A desktop robot arm's gripper has a finger with no motor of its own; a powered finger beside it turns it by gear teeth. 200 a year are needed, for indoor use.

Datum: this finger's pivot, with z = 0 on the forearm's top face.

- Pivot: a plain 6.0 mm bore in the forearm, 13.2 mm long, open at both ends, with a flat face round each.
- The powered finger's axis is 18.2 mm away and parallel. Its teeth are module 1, 18 to the circle, 20° pressure angle, from z 2.2 to 6.4. With the claw shut, one of them points at this pivot, to about 0.5°.
- Both fingers turn equally and oppositely, from shut to 60° open. The powered finger's servo is set to run 3° past shut, to take up the gears' play and press the pads together.
- The pads meet 40 to 49 mm ahead, 1.9 mm to this finger's side of midway between the pivots, as both fingers stand turned 2.5° that way when shut. They hold a 30 mm cube of 8 g with about 0.6 N.
- The finger must turn freely and not lift out. Low mass matters.

With only a bore to run in, the finger brings its own axle: a 5.8 mm stub printed in one with gear, arm and pad. Over 13.2 mm the 0.2 mm of play allows a tilt of about 0.9°, or 0.75 mm at the tip, which a toy gripper can accept.

A 9 mm collar, 2.2 mm thick, rests on the forearm and sets the gear level with its partner. The stub ends 0.2 mm below the bore, so a washer and a 2 x 16 mm screw hold it without clamping.

The part is PLA, printed top face down with the stub upright, so its layers lie across the axle, the weak way. The lower 8 mm of the screw hole is therefore 2.2 mm wide. The screw bites only further up, near the root, and presses the layers together.

The gear has 12 teeth, enough for the travel. The pad is 9 mm deep on a 4.2 mm arm.

The part in CadQuery (millimetres):

```python
"""Idler finger. Here z = 0 is at mid-depth of the forearm, 6.6 under its top face."""

import math
import cadquery as cq

CLAW_SKEW = 2.5         # shut, both fingers stand turned so far to this finger's side
LEAD_IN = 0.4
PILOT = 1.6             # for 2 mm tapping screws
FORE_H = 13.2
FINGER_LOW, FINGER_TOP, PAD_LOW = 8.8, 13, 4
FINGER = [(-1.4, 7.4), (20.3, 19), (34, 18.8), (49.3, 2.5), (49.3, -9), (39.5, -9), (39.5, 1), (32.7, 8), (20.3, 8.2), (8.6, -1), (6.5, -4)]
FINGER_BLEND = 0.8
PAD_FLAT, PAD_ROOT = 1.2, 5.5
MODULE, TEETH, THINNING, PRESSURE = 1, 18, 0.04, 20       # with the centres 0.2 wide, 0.23 of backlash
ADDENDUM, DEDENDUM, CROWN = 1.15, 1.25, 0.2       # long teeth, which stay in mesh over the idler's play
FIRST_TOOTH = 112
IDLER_TEETH = 12
IDLER_BORE = 6
IDLER_PLAY = 0.2
COLLAR_D = 9
STUB_D, STUB_LOW = IDLER_BORE - IDLER_PLAY, -FORE_H / 2 - IDLER_PLAY
STUB_CLEAR, STUB_CLEAR_L = 2.2, 8


def polar(r, angle):
    return r * math.cos(math.radians(angle)), r * math.sin(math.radians(angle))


def part_gear(first, count):
    """The root circle and so many involute teeth with round tips, the first at that angle."""
    pitch = MODULE * TEETH / 2
    base, root, tip = pitch * math.cos(math.radians(PRESSURE)), pitch - DEDENDUM * MODULE, pitch + ADDENDUM * MODULE - CROWN
    roll = lambda r: math.degrees(math.tan(math.acos(base / r)) - math.acos(base / r))
    half = lambda r: math.degrees((math.pi * MODULE / 2 - THINNING) / 2 / pitch) + roll(pitch) - roll(r)
    plane = cq.Workplane("XY", origin=(0, 0, FINGER_LOW))
    height = FINGER_TOP - FINGER_LOW
    tooth = (
        plane.moveTo(*polar(root - 0.3, -half(base)))
        .lineTo(*polar(base, -half(base)))
        .threePointArc(polar(pitch, -half(pitch)), polar(tip, -half(tip)))
        .threePointArc((tip + CROWN, 0), polar(tip, half(tip)))
        .threePointArc(polar(pitch, half(pitch)), polar(base, half(base)))
        .lineTo(*polar(root - 0.3, half(base)))
        .close()
        .extrude(height)
    )
    gear = plane.circle(root).extrude(height)
    for i in range(count):
        gear = gear.union(tooth.rotate((0, 0, 0), (0, 0, 1), first + i * 360 / TEETH))
    return gear


def finger_blank(first_tooth, teeth):
    """Part gear, hooked arm and deep pad."""
    face, back, tip = FINGER[4][1], FINGER[5][0], FINGER[4][0]
    arm = (
        cq.Workplane("XY", origin=(0, 0, FINGER_LOW))
        .polyline(FINGER).close()
        .extrude(FINGER_TOP - FINGER_LOW)
        .edges("|Z").filter(lambda e: e.Center().x > MODULE * TEETH)
        .fillet(FINGER_BLEND)
    )
    pad = (
        cq.Workplane("YZ", origin=(back, 0, 0))
        .polyline([(face, FINGER_LOW), (face, PAD_LOW), (face + PAD_FLAT, PAD_LOW), (face + PAD_ROOT, FINGER_LOW)]).close()
        .extrude(tip - back)
        .edges("|Z").fillet(FINGER_BLEND)
    )
    return arm.union(part_gear(first_tooth, teeth)).union(pad)


finger = finger_blank(FIRST_TOOTH + 180 / TEETH - 2 * CLAW_SKEW, IDLER_TEETH).mirror("XZ")

# Thrust collar and axle stub
collar = cq.Workplane("XY", origin=(0, 0, FORE_H / 2)).circle(COLLAR_D / 2).extrude(FINGER_LOW - FORE_H / 2)
stub = (
    cq.Workplane("XY", origin=(0, 0, STUB_LOW))
    .circle(STUB_D / 2)
    .extrude(FINGER_LOW - STUB_LOW)
    .faces("<Z").edges().chamfer(LEAD_IN)
)
finger = finger.union(collar.union(stub))
finger = finger.faces(">Z").workplane(origin=(0, 0, FINGER_TOP)).hole(PILOT)

# The screw bites only at the stub's root, and so presses its layers together
finger = finger.faces("<Z").workplane(origin=(0, 0, STUB_LOW)).hole(STUB_CLEAR, STUB_CLEAR_L)

result = finger
```
